Before a stamping tool cuts, its steel strip must be pulled into exact register. The feeder only brings it close. Please design the pin that does this by entering a 5.97 mm hole already pierced in the 0.8 mm strip.

The pin sits in an 18 mm thick plate that comes down on the strip and clamps it. From the plate's back, the bore is 8 mm right through, with a 12 mm counterbore 5.1 mm deep. A second plate closes the back. Under the strip, in line with the pin, is a support with a hole 6.4 mm wide and 10 mm deep.

Panel features must lie within 0.15 mm of each other. The side load is that of shifting the strip, at most 3.9 kg over the tool (390 x 1,600 x 0.8 mm of steel). The strip is oiled, and the tool makes 40 strokes a minute for 1.5 million panels. Sixteen go into each tool, so we need 160 a year.

The pin has to find a hole that is slightly off, then hold it closely. Its end is a 4 mm cone from 1.94 to 5.94 mm, which can catch a hole up to 2 mm out of place.

Behind the cone, the full 5.94 mm stands 2 mm out of the plate. It passes right through the 0.8 mm strip and leaves 0.015 mm of play a side. The 7.98 mm shank adds 0.01 mm a side in its bore, so the strip can lie 0.025 mm off to either side. Two features made at different strokes can be off in opposite ways, so the pin gives away 0.05 mm of the 0.15 mm and leaves 0.1 mm for the rest of the tool.

In all it reaches 6 mm out of the plate. With the strip clamped, the tip goes 5.2 mm into the 10 mm hole below and cannot touch its floor.

The shank steps down 1 mm inside the plate's face, so the strip meets only the smaller diameter. An 11 x 5 mm head is trapped between the two plates.

The pin rubs but does not cut, so O1 tool steel is enough. It is turned, hardened to 58 HRC and ground on both diameters.

CAD program (OpenSCAD, mm):

```openscad
// Pilot.

$fn = 96;

PLAY = 0.03;
SLIP = 0.02;
STRIPPER_T = 18;
COLLAR = 3;
COLLAR_H = 5;
SHANK_D = 8;
POINT_D = 6;
PILOT_OUT = 6;

// The end of a profile: a collar that stands on z.
function collar(d, z = 0) =
    [[d + COLLAR, z + COLLAR_H], [d + COLLAR, z], [0, z]];

// The start of a profile: an end face at z with its lead-in.
function nose(d, z, lead, taper) =
    [[0, z], [d - 2 * taper, z], [d, z - lead]];

// Profile points are [diameter, z].
PILOT = concat(
    nose(POINT_D - 2 * PLAY, STRIPPER_T + PILOT_OUT, 4, 2),
    [
        [POINT_D - 2 * PLAY, STRIPPER_T - 1],
        [SHANK_D - SLIP, STRIPPER_T - 2],
        [SHANK_D - SLIP, COLLAR_H]
    ],
    collar(SHANK_D)
);

module piece(profile) {
    rotate_extrude()
        polygon([for (p = profile) [p[0] / 2, p[1]]]);
}

piece(PILOT);
```
